We need 80,000 track wheels a year for a pool cleaner, four to a machine. Take the axis as datum, with 0 at the track's inner edge and distances outward.

The track has teeth at 24 to the turn, 4.6 mm wide at the root, 3.2 at the tip and 2.8 deep, from radius 40.7 inward. They end at 33 mm. From there to 36 mm a lip runs down to radius 36.8, and it should be caught between your teeth and the hub cap's ring.

The roller's journal drives the wheel by three lobes, 3.4 to 3.8 mm wide and out to radius 9.5 where they start, at −0.6 mm. They narrow by 0.6° a side to their end at 32 mm, where a 3.2 mm pilot hole takes a 3.9 mm thread-forming screw. The hub cap lies on a plane at 34.5 mm. Its three tabs, 6.6 mm wide, enter 2.5 mm deep at radius 25 to 27.8, in line with the lobes.

Worst torque is 6.8 N m, with one roller jammed. It runs in chlorinated water and grit, and shows from outside.

Torque goes through the lobes, never the screw. At 6.8 N m each lobe carries about 300 N at a radius of 7.4 mm; over the 2.5 × 32 mm that its rounded corners leave flat, that is 3.8 MPa. The keyway tapers with the lobes and has 0.1 mm of play all round; the wall round it is 2.1 mm thick at the inner end and 2.8 mm at the outer.

I mould the wheel in acetal, which wears well against the track in water and needs no grease. A solid wheel would cool slowly and show sink marks, so it is a shell: a dished face 2.5 mm thick with three hollow spokes, and a thin rim with 24 teeth. The mould's core forms teeth, hollows and keyway from the inner side, and the cavity forms the visible face.

The teeth stop at 32 mm. Beyond them a smooth ring of radius 36.5 runs just under the track's lip, which leaves the lip its groove. Three windows 7 mm wide in the spokes take the cap's tabs, and a 4.4 mm hole passes the screw.

CAD program (FreeCAD, mm):

```python
"""Wheel."""

import math

import FreeCAD as App
import Part
from FreeCAD import Vector

FINE_DRAFT = 0.6
CLEAR_D = 4.4
WHEEL_TEETH = 24
TRACK_IN_R = 40.7
WHEEL_TOOTH = (5.4, 4.6)
WHEEL_ROOT_R, WHEEL_BORE_R, WHEEL_FACE_R, WHEEL_TEETH_W, WHEEL_W = 37.5, 35.3, 36.5, 32.0, 34.5
KEY = [(1.9, 5.7, 0.8), (1.7, 9.5, 0.8), (-1.7, 9.5, 0.8), (-1.9, 5.7, 0.8), (-6.7, 3.9, 6)]  # one of three
SPOKE = [(9.0, 35.2, 3), (-9.0, 35.2, 3), (-10.8, 20, 20), (-13.0, 7.5, 10), (-22.7, -0.6, 20)]
SPOKE_WINDOW = (7.0, 21.0, 28.0)


def slope(degrees):
    return math.tan(math.radians(degrees))


def polar(radius, degrees):
    return radius * math.cos(math.radians(degrees)), radius * math.sin(math.radians(degrees))


def rectangle(u0, u1, v0, v1, radius=0):
    return [(u0, v0, radius), (u1, v0, radius), (u1, v1, radius), (u0, v1, radius)]


def swung(corners, degrees):
    """Corners turned about the origin."""
    c, s = polar(1, degrees)
    return [(u * c - v * s, u * s + v * c, *rest) for u, v, *rest in corners]


def repeated(corners, count, phase=0):
    """An outline of count like sectors."""
    return [c for k in range(count) for c in swung(corners, phase + 360 * k / count)]


def sketch(corners, z=0.0, inset=0.0):
    """The wire of an outline at height z, set in by inset; a radius that doesn't fit is made smaller."""
    points = [Vector(c[0], c[1], z) for c in corners]
    count = len(points)
    hand = math.copysign(1, sum(points[k - 1].cross(points[k]).z for k in range(count)))
    ways = [(points[(k + 1) % count] - points[k]).normalize() for k in range(count)]
    turns = [math.atan2(ways[k - 1].cross(ways[k]).z, ways[k - 1].dot(ways[k])) for k in range(count)]
    points = [p + Vector(0, 0, hand).cross(ways[k - 1] + ways[k]) * (inset / (1 + math.cos(turns[k]))) for k, p in enumerate(points)]
    radii = [max(c[2] - inset * math.copysign(1, hand * t), 0.3) if len(c) > 2 and c[2] and abs(t) > 1e-4 else 0 for c, t in zip(corners, turns)]
    wanted = [r * math.tan(abs(t) / 2) for r, t in zip(radii, turns)]
    fits = [min(1, 0.99 * (points[(k + 1) % count] - points[k]).Length / (wanted[k] + wanted[(k + 1) % count] + 1e-9)) for k in range(count)]
    legs = [w * min(fits[k - 1], fits[k]) for k, w in enumerate(wanted)]
    edges = []
    for k, p in enumerate(points):
        leave = p + ways[k] * legs[k]
        if legs[k]:
            enter = p - ways[k - 1] * legs[k]
            chord = (enter + leave) * 0.5
            middle = chord + (p - chord) * (math.tan(turns[k] / 4) / math.tan(turns[k] / 2))
            edges.append(Part.Arc(enter, middle, leave).toShape())
        following = (k + 1) % count
        edges.append(Part.LineSegment(leave, points[following] - ways[k] * legs[following]).toShape())
    return Part.Wire(edges)


def prism(corners, start, end, draft=0.0, inset=0.0):
    """An outline drawn from start to end along z; it narrows toward end by draft."""
    base = sketch(corners, start, inset)
    if draft:
        top = sketch(corners, end, inset + abs(end - start) * slope(draft))
        return Part.makeLoft([base, top], True, True)
    return Part.Face(base).extrude(Vector(0, 0, end - start))


def rod(d, start, end, draft=0.0):
    """A cylinder, d across at start, that narrows toward end by draft."""
    length = end - start
    if draft:
        return Part.makeCone(d / 2, d / 2 - length * slope(draft), length, Vector(0, 0, start))
    return Part.makeCylinder(d / 2, length, Vector(0, 0, start))


def turned(profile):
    """A profile (r, z) turned about z."""
    face = Part.Face(sketch(profile)).rotated(Vector(0, 0, 0), Vector(1, 0, 0), 90)
    return face.revolve(Vector(0, 0, 0), Vector(0, 0, 1), 360)


def around(body, count, phase=0):
    return [body.rotated(Vector(0, 0, 0), Vector(0, 0, 1), phase + 360 * k / count) for k in range(count)]


def toothed_rim():
    """The outline that the track runs on."""
    (root, tip), r0, r1 = WHEEL_TOOTH, WHEEL_ROOT_R - 0.1, TRACK_IN_R + 0.15
    return repeated([(r0, -root / 2), (r1, -tip / 2), (r1, tip / 2), (r0, root / 2)], WHEEL_TEETH, 180 / WHEEL_TEETH)


def wheel_form(inset=0.0):
    """The wheel's face: a dish, and three hollow spokes that stand in it."""
    spoke = [(8.3, 42), (-8.3, 42), *SPOKE[2:]]
    dish = turned([(0, 10), (WHEEL_BORE_R + 1, 10), (WHEEL_BORE_R + 1, WHEEL_TEETH_W - 0.5 - inset * 1.3), (27, 23 - inset * 1.1, 22), (0, 22 - inset)])
    spokes = prism(repeated(spoke, 3), WHEEL_W - inset, 12, -2, inset=inset + 0.8)
    return dish.fuse(spokes.common(rod(2 * WHEEL_BORE_R + 2, 11, 40)))


width, near, far = SPOKE_WINDOW
wheel = wheel_form().cut([wheel_form(2.5), rod(80, 0, 15)])
rim = prism(toothed_rim(), WHEEL_TEETH_W, 0, FINE_DRAFT).cut(rod(2 * WHEEL_BORE_R, 0, WHEEL_TEETH_W, FINE_DRAFT))
wheel = wheel.fuse(rim)
wheel = wheel.fuse(turned(rectangle(WHEEL_BORE_R - 0.4, WHEEL_FACE_R, WHEEL_TEETH_W - 2.5, WHEEL_W)))
wheel = wheel.fuse(prism(repeated(KEY, 3), -0.5, WHEEL_TEETH_W + 0.5, -FINE_DRAFT, inset=-2.2))
wheel = wheel.cut(prism(repeated(KEY, 3), -0.5, WHEEL_TEETH_W, FINE_DRAFT, inset=-0.1))
wheel = wheel.cut(around(prism(rectangle(-width / 2, width / 2, near, far, 1.5), WHEEL_W - 3, WHEEL_W + 1), 3))
wheel = wheel.cut(rod(CLEAR_D, 30, 40))

result = wheel.removeSplitter()
Part.show(result)
```
